Each moving lens in a stereo microscope's zoom must be shifted sideways until the image stands still, then fixed with lacquer. The lens is 10 mm across and 3 mm thick at its edge, with 9 mm clear for light, and is glued into this part. The part stands on a shim ring, 10 x 12 mm, in a carrier's 12.1 mm bore. Three M2 set screws push on it from the side, 2.1 mm above the shim, and must be able to move it 0.25 mm any way. From the shim to the carrier's top there are 5.1 mm; thicker shims may take 0.6 mm of that. A microscope has four such lenses, which makes 12,000 parts a year.

A bore of 12.1 mm less 0.25 mm of movement on each side leaves an outside diameter of 11.6 mm. The lens takes 10 mm of that, so the wall is only 0.8 mm. That is thin for a casting but simple to turn in 6061-T6, with seat and outside cut in one chucking so that they run true. Black anodising keeps stray light down.

The lens rests on a lip 0.6 mm thick with a 9.2 mm opening, just outside the clear 9 mm. The cell is 3.8 mm high and ends 0.2 mm above the lens's edge; it stays below the carrier's top on the thickest shim.

With this lip the middle of the lens's edge lies 2.1 mm above the shim, level with the screws. They press where the glued glass backs the thin wall.

The part in OpenSCAD (millimetres):

```openscad
// Centring cell. Holds a moving lens, which three screws shift on a shim on the carrier's ledge.
// z = 0 is the middle of the lens's edge; the top of the shim is at z = -2.1.

$fn = 96;

LENS_D = 10;  // the same for all four moving lenses
LENS_T = 3;
FLOAT_D = 11.6;
FLOAT_Z = [-2.1, 1.7];

// Revolves a half section of [diameter, z] points about z.
module spin(points) {
    rotate_extrude()
        polygon([for (p = points) [p[0] / 2, p[1]]]);
}

module cell() {
    low = FLOAT_Z[0];
    high = FLOAT_Z[1];
    d = LENS_D;
    spin([
        [d, high],
        [FLOAT_D, high],
        [FLOAT_D, low],
        [d - 0.8, low],
        [d - 0.8, -LENS_T / 2],
        [d, -LENS_T / 2]
    ]);
}

cell();
```
